The video antenna of a racing drone screws onto a socket at the tail. Design what holds that socket.

Datum: lower deck's upper face, midway between two round pillars; x aft.
- Pillars: 5 mm across, 30 mm tall, at y ±15.25, open from above during assembly.
- An upper deck at z 30 ends at x 3.75, as does the lower one.
- A bumper wraps the lower deck's end and corners. Behind the deck its rim stands from x 3.95 to 8.1, up to z 1.4.
- Socket: 1/4-36 thread, with an 8 mm hexagonal flange inside and an 8 mm nut outside. It points aft and 20 to 30° up, and must not turn when the antenna is tightened.
- Two battery leads, 4.2 mm thick, cross at y ±8.4, z 22.
- An 18 mm wide GPS module may be added behind.
- The antenna weighs 3 g and gets knocked.
- 3,000 a year, in sun and dust.

A knocked antenna should bend its mount, not break the socket, so I choose TPU. Two sleeves, 21 mm high, push down over the pillars. Their 4.8 mm bores stretch on the 5 mm pillars and grip without screws; a lead-in at the lower end starts them.

A 2.4 mm wall joins the sleeves and carries a head for the socket, tilted 25° up. The head is 2.5 mm thick under the nut. On its inner side two cheeks, 8.2 mm apart, hold the flats of the flange, and a channel behind leaves room for the nut. Round grooves in the wall's upper edge pass the battery leads.

Behind the wall is a block 22 mm wide that slopes at 49°. It is cored from below to 2 mm walls, which keeps most of the moulding even and leaves a bay just under 18 mm wide that grips the GPS module. Beside the nut's channel, under the lead grooves, 3.7 mm stays solid; it cools last and may show a sink mark. The mould opens fore and aft, with one slide from below for bores and bay.

CAD program (build123d, mm):

```python
"""Antenna holder. Two sleeves on the rear standoffs, a wall that carries the video socket, and a slanted block behind it. Origin on the lower deck's upper face, 71 mm forward of the brief's datum; x points forward here, so the pillars (standoffs) are at x -71."""

from math import atan2, copysign, cos, radians, sin, tan
from build123d import *

STANDOFF_D = 5
STACK = 30.5
HALF = STACK / 2
END_X = 71
FIT = 0.25
DRAFT = 1
CORE_DRAFT = 0.5
HOLDER_D, HOLDER_BORE, LEAD_IN = 7.6, STANDOFF_D - 0.2, 0.4  # the sleeves stretch over the standoffs, and each grips with about 100 N
TAIL_H, TAIL_WALL = 21, (-72, -74.4)
SMA_D, SMA_FLATS, SMA_TILT, SMA_AT = 6.35, 8, 25, (-74.8, 0, 23.4)  # SMA: 1/4-36 thread; the middle of the face that its nut bears on
SMA_WALL, SMA_HEAD_R = 2.5, 6
SHELF_W, SHELF_T, SHELF_WALL, SHELF_SLOPE, SHELF_TIP, SHELF_KNEE = 22, 8, 2, 49, (-95.6, 1.8), 8.2  # the slanted block under the socket
LEAD_D = 4.2
LEAD_Y = 8.4


class Outline(BaseSketchObject):
    """A polygon of corners (x, y) or (x, y, radius), grown outward by `grow`."""

    def __init__(self, corners, grow=0, mode=Mode.ADD):
        points = [Vector(c[0], c[1]) for c in corners]
        sense = copysign(1, sum(a.cross(b).Z for a, b in zip(points, points[1:] + points[:1])))
        turns = []
        for before, point, after, corner in zip(points[-1:] + points, points, points[1:] + points[:1], corners):
            way_in, way_out = (point - before).normalized(), (after - point).normalized()
            turn = atan2(way_in.cross(way_out).Z, way_in.dot(way_out))
            left = (way_in + way_out).normalized().rotate(Axis.Z, 90)
            point -= left * (sense * grow / cos(turn / 2))
            radius = max(corner[2] + grow * sense * copysign(1, turn), 0.4) if len(corner) > 2 else 0
            reach = radius * abs(tan(turn / 2))
            turns.append((point - way_in * reach, point + left * copysign(radius / cos(turn / 2) - radius, turn), point + way_out * reach))
        with BuildLine(mode=Mode.PRIVATE) as line:
            for (start, middle, end), (following, _, _) in zip(turns, turns[1:] + turns[:1]):
                if (end - start).length > 1e-6:
                    ThreePointArc(start, middle, end)
                if (following - end).length > 1e-6:
                    Line(end, following)
        face = Face(line.wire())
        super().__init__(face if face.normal_at().Z > 0 else -face, mode=mode)


def flipped(corners):
    """The mirror image across the x axis, in the order that continues the outline."""
    return [(x, -y, *r) for x, y, *r in reversed(corners) if y]


def both_sides(corners):
    return corners + flipped(corners)


def round_end(centre, radius, first, last):
    """Two corners that make one arc about centre, between two directions in degrees."""
    step = radians(last - first) / 4
    return [(centre[0] + radius / cos(step) * cos(radians(first) + k * step), centre[1] + radius / cos(step) * sin(radians(first) + k * step), radius) for k in (1, 3)]


def drafted(corners, small, large, grow=0, angle=DRAFT):
    """A prism between two heights. At the height `small` it has the outline of `corners`; toward `large` it widens by `angle`."""
    with BuildPart() as prism:
        for z in small, large:
            with BuildSketch(Plane.XY.offset(z)):
                Outline(corners, grow + abs(z - small) * tan(radians(angle)))
        loft(ruled=True)
    return prism.part


SMA_PLANE = Plane(SMA_AT, (0, -1, 0), (-cos(radians(SMA_TILT)), 0, sin(radians(SMA_TILT))))


def holder_bore(height):
    """What a sleeve's bore takes away, with a lead-in at its lower end. It grips, and has no draft."""
    r = HOLDER_BORE / 2
    return turned([(0, 0), (r + LEAD_IN, 0), (r, LEAD_IN), (r, height), (0, height)])


def on_shelf(depth, z=None):
    """A corner of the slanted block's side, `depth` under its upper face: at its lower end, or at the height z."""
    c, s = cos(radians(SHELF_SLOPE)), sin(radians(SHELF_SLOPE))
    end = (SHELF_TIP[0] + depth * s, SHELF_TIP[1] - depth * c)
    return end if z is None else (end[0] + (z - end[1]) * c / s, z)


NUT_WAY = SMA_AT[2] - SMA_HEAD_R * cos(radians(SMA_TILT))  # floor of the channel in which the socket's nut turns


def shelf_hollow():
    """The block is cored out from below; its cheeks take an 18 mm GPS module if the pilot adds one"""
    low, high = on_shelf(SHELF_T)[1] - 1, NUT_WAY - SHELF_WALL
    with BuildPart() as hollow:
        with BuildSketch(Plane.XZ):
            Outline([(TAIL_WALL[1], low), (TAIL_WALL[1], high, 1), (*on_shelf(SHELF_WALL, high), 2), on_shelf(SHELF_WALL, low)])
        extrude(amount=SHELF_W, both=True)
        add(drafted(both_sides([(0, SHELF_W / 2 - SHELF_WALL), (2 * SHELF_TIP[0], SHELF_W / 2 - SHELF_WALL)]), high, low, -0.2, CORE_DRAFT), mode=Mode.INTERSECT)
    return hollow.part


def turned(profile):
    """A solid of revolution from corners (radius, z)."""
    with BuildPart() as piece:
        with BuildSketch(Plane.XZ):
            Outline(profile)
        revolve(axis=Axis.Z)
    return piece.part


front, back = TAIL_WALL
reach = back - SHELF_TIP[0] + 1
with BuildPart() as holder:
    with BuildSketch(Plane.XZ):
        Outline([(back + 1, TAIL_H), (*on_shelf(0, TAIL_H), 2), (*on_shelf(0), 0.5), (*on_shelf(SHELF_T), 0.5), (*on_shelf(SHELF_T, SHELF_KNEE), 1), (back + 1, SHELF_KNEE)])
    extrude(amount=SHELF_W, both=True)
    with BuildSketch():
        Outline(both_sides([(back + 1, SHELF_W / 2 + 0.2), (back - reach, SHELF_W / 2 + 0.2 - reach * tan(radians(DRAFT)))]))
    extrude(amount=TAIL_H, both=True, mode=Mode.INTERSECT)
    with BuildSketch():
        with Locations((-END_X, HALF), (-END_X, -HALF)):
            Circle(HOLDER_D / 2)
        Outline(both_sides([(front, HALF - 5.2, 3), (-END_X + 2, HALF - 3), (back, HALF)]))
    extrude(amount=TAIL_H)
    with BuildSketch(Plane.YZ.offset(-END_X + 2)), GridLocations(2 * LEAD_Y, 0, 2, 1), Locations((0, TAIL_H + 1)):  # ways for the battery leads
        Circle(LEAD_D / 2 + FIT)
    extrude(amount=-reach, mode=Mode.SUBTRACT)
    with BuildSketch(SMA_PLANE):  # the socket's head
        Outline([(SMA_HEAD_R, -SMA_HEAD_R), *round_end((0, 0), SMA_HEAD_R, 0, 180), (-SMA_HEAD_R, -SMA_HEAD_R)])
    extrude(amount=-SMA_WALL - 2)
    with BuildSketch(SMA_PLANE):  # the nut's channel
        RectangleRounded(2 * SMA_HEAD_R - 0.6, 2 * SMA_HEAD_R, 3)
    extrude(amount=reach, dir=(-1, 0, 0), mode=Mode.SUBTRACT)
    with BuildSketch(SMA_PLANE.offset(-SMA_WALL)):  # two cheeks keep the socket from turning
        Outline([(0, -SMA_FLATS * 0.6, 0.5), *[(side * SMA_FLATS / 2, v) for side, v in ((1, -SMA_FLATS * 0.3), (1, SMA_FLATS), (-1, SMA_FLATS), (-1, -SMA_FLATS * 0.3))]], 0.1)
    extrude(amount=-SMA_FLATS, mode=Mode.SUBTRACT)
    with Locations(SMA_PLANE):
        Hole(SMA_D / 2 + 0.1, SMA_WALL)
    add(shelf_hollow(), mode=Mode.SUBTRACT)
    with Locations((-END_X, HALF), (-END_X, -HALF)):
        add(holder_bore(TAIL_H), mode=Mode.SUBTRACT)

result = holder.part
```
